- Holds the pivot bearing of a jib crane inside the boom's square top tube.
- Heights count from the tube's underside.
- Tube: 76.2 mm outside, 66.6 inside; a 66 mm hole in the floor and a 48 mm hole in the roof, in line. The boom must rest on this part. The tube is welded into the boom, which can't be machined afterwards.
- Bearing cup: 55 mm outside, 13 wide, its back 25 mm up.
- Shaft seal: 56 mm outside, 7 wide, below the cup.
- Fixed pin through the middle: 29.8 mm above the bearing. The mast's top plate lies 8 mm below the tube.
- A shim of 30 × 42 mm runs over the top, which must be 78.2 mm up.
- Grease enters by an M6 nipple, reached along the tube from behind.
- Load: 9.6 kN sideways, 3.8 kN vertical.
- Dusty indoor air.

A housing welded into the tube would pull its bearing seat out of round, and the boom is too long to machine afterwards. So this part is finished on the lathe, from heavy S355 tube, zinc plated and pressed in.

Two lands, 66.06 and 48.06 mm, grip the floor and roof by 0.06 mm; the wide distance between them resists tilting. Between them the body is 65 mm, to pass inside the tube. A 74 × 3 mm flange carries the boom and leaves 5 mm to the mast's plate.

The bore steps down from the mouth: 56 mm for the seal, 54.97 mm for a tight cup, then 48 mm. That last step leaves a 3.5 mm ledge behind the cup and a 15 mm deep recess for grease, which the M6 hole feeds. Above it a 32 mm throat clears the pin by 1.1 mm all round.

The model, in build123d:

```python
"""Bearing housing; z = 0 is the flange's underside, 3 mm below the tube's."""

from build123d import *

BASE_T = 20
MAST_L = 2418
TOP_T = 15
MAST_TOP = BASE_T + MAST_L + TOP_T
CHORD = 76.2
HEAD_GAP = 8
CHORD_UNDER = MAST_TOP + HEAD_GAP
CUP_D = 55
PIVOT_BEARING_W = 17
CUP_GRIP = 0.03
SHOULDER_H = 16
SEAL_D = 56
FLANGE_D, FLANGE_T, HOUSING_PROUD = 74, 3, 2  # the chord stands on the housing's flange
LOWER_HOLE, UPPER_HOLE, HOUSING_GRIP = 66, 48, 0.06  # the housing is pressed into the chord's floor and roof
LAND_L, BODY_D, BODY_L = 10, 65, 48  # steps of the housing's outside
MOUTH_L, RECESS_D, RECESS_L, THROAT_D = 13, 48, 15, 32  # steps of its bore; the recess holds the grease
NIPPLE_D = 6
NIPPLE_UP = 36
EDGE = 1  # twice the chamfer of the turned edges
HOUSING_Z = CHORD_UNDER - FLANGE_T
HOUSING_L = FLANGE_T + CHORD + HOUSING_PROUD
SEAT_TOP = SHOULDER_H + PIVOT_BEARING_W
CUP_DEPTH = MAST_TOP + SEAT_TOP - HOUSING_Z
UP = (Align.CENTER, Align.CENTER, Align.MIN)

with BuildPart() as housing:
    Cylinder(FLANGE_D / 2, FLANGE_T, align=UP)
    for diameter, height in ((LOWER_HOLE + HOUSING_GRIP, LAND_L), (BODY_D, BODY_L), (UPPER_HOLE + HOUSING_GRIP, HOUSING_L)):
        Cylinder(diameter / 2, height, align=UP)
        chamfer(housing.faces().sort_by(Axis.Z)[-1].edges(), EDGE / 2)
    Hole(THROAT_D / 2)
    for diameter, depth in ((RECESS_D, CUP_DEPTH + RECESS_L), (CUP_D - CUP_GRIP, CUP_DEPTH), (SEAL_D, MOUTH_L)):
        Cylinder(diameter / 2, depth, align=UP, mode=Mode.SUBTRACT)
    chamfer(housing.faces().sort_by(Axis.Z)[0].inner_wires()[0].edges(), EDGE / 2)
    with Locations(Location((0, 0, NIPPLE_UP), (0, -90, 0))):
        Cylinder(NIPPLE_D / 2, BODY_D, align=UP, mode=Mode.SUBTRACT)

result = housing.part
```
